Six pivots on each toy rover need a retainer that a child pushes in by thumb and an adult can pull out again, which makes 600,000 a year. Every pivot is a hollow 5 mm pin that ends 0.2 mm beyond the part turning on it, and that part has a 5.3 mm hole. The pin's bore is 3 mm wide for 3.6 mm, then steps out to 3.7 mm, with at least 1.6 mm of free depth beyond the step; the turning part must stay free at all times.

The plug must stop on the pin and not on the moving part. Under its head I put a 7 mm collar, 0.5 thick, which seats on the pin's end and covers the 5.3 mm hole, so the 0.2 mm of play remains. The 9.8 mm head gives a thumb something to press.

The stem is 2.9 mm thick and slit by 1 mm into two legs. Each leg has a barb that catches 0.25 mm behind the step, with 0.2 mm of room so that it always clicks home. The barbs' backs lean slightly, and a firm pull frees them. The tip ends 1.3 mm past the step, inside the 1.6 available.

Going in, a leg bends 0.25 at 3.8 mm from its root. There it is 0.97 mm thick, flat on the slit's side and round outside, and the round side lies 0.57 from the neutral axis: 3 × 0.57 × 0.25 / 3.8² = 3.0% strain. PP takes that again and again, which ABS would not, so the plug is moulded in PP.

CAD program (build123d, mm):

```python
"""Plug."""

import functools
from math import radians, tan
from build123d import *

DRAFT = 0.6
STEM_TIP, STEM_BARB, STEM_SLIT = 1.3, 0.25, 1  # the plugs' split stems: length past the catch, its depth, and the slit
STEM_PLAY = 0.2  # room past a seated plug's barbs, so that they always click in
PIN_BORE_D = 3
PIN_FOOT_D = 7
PLUG_D, PLUG_T, PLUG_COLLAR = 9.8, 1.4, 0.5
PLUG_STEM_D = 2.9
PLUG_GRIP = 3.6


def rect(x0, x1, y0, y1, r=0):
    with BuildSketch() as s:
        with Locations(((x0 + x1) / 2, (y0 + y1) / 2)):
            RectangleRounded(abs(x1 - x0), abs(y1 - y0), r) if r else Rectangle(abs(x1 - x0), abs(y1 - y0))
    return s.sketch


def poly(points):
    """A polygon; a third number at a corner rounds it."""
    turn = sum(a[0] * b[1] - a[1] * b[0] for a, b in zip(points, points[1:] + points[:1]))
    with BuildSketch() as s:
        Polygon(*[p[:2] for p in points[::1 if turn > 0 else -1]], align=None)
        for x, y, *r in points:
            if r:
                fillet(s.vertices().sort_by_distance((x, y, 0))[0], r[0])
    return s.sketch


def pad(sketch, start, end, draft=DRAFT, on=Plane.XY, mode=Mode.ADD):
    """Extrudes a sketch along the normal of `on`, from `start`, where it is largest, to `end`."""
    solid = extrude(sketch, amount=abs(end - start), dir=(0, 0, 1), taper=draft, mode=Mode.PRIVATE)
    solid = on.offset(start).location * (solid if end > start else solid.mirror(Plane.XY))
    return solid if mode == Mode.PRIVATE else add(solid, mode=mode)


def pocket(sketch, mouth, floor, draft=DRAFT, on=Plane.XY):
    pad(sketch, mouth, floor, draft, on, Mode.SUBTRACT)


def turned(points, on=Plane.XY, mode=Mode.ADD):
    """Revolves a profile of (radius, height) about the normal of `on`."""
    solid = on.location * revolve(Plane.XZ * poly(points), Axis.Z, mode=Mode.PRIVATE)
    return solid if mode == Mode.PRIVATE else add(solid, mode=mode)


def at(x, y):
    return Plane((x, y, 0))


def split_stem(d, hole, grip):
    """A stem below z = 0 that is slit into two legs. Their barbs come out behind `grip`, with backs at 80 degrees, so that a firm pull frees them."""
    r, end, reach = d / 2, -grip - STEM_TIP, (hole - d) / 2 + STEM_BARB
    back = -grip - STEM_PLAY - STEM_BARB / tan(radians(80))
    turned([(0, 0), (r, 0), (r, end + 0.7), (r - 0.2, end), (0, end)])
    for side in (-1, 1):
        turned([(0, back + 0.6 / tan(radians(80))), (r - 0.6, back + 0.6 / tan(radians(80))), (r, back), (r, back - 0.2), (r - reach - 0.1, end), (0, end)], at(side * reach, 0))
    pocket(rect(-STEM_SLIT / 2 - 0.03, STEM_SLIT / 2 + 0.03, -d, d), end, 0)


@functools.cache
def make_plug():
    top = PLUG_COLLAR + PLUG_T
    with BuildPart() as p:
        turned([(0, 0), (PIN_FOOT_D / 2, 0), (PIN_FOOT_D / 2, PLUG_COLLAR), (PLUG_D / 2, PLUG_COLLAR), (PLUG_D / 2 - 0.05, top, 0.5), (0, top)])
        split_stem(PLUG_STEM_D, PIN_BORE_D, PLUG_GRIP)
    return p.part


result = make_plug()
```
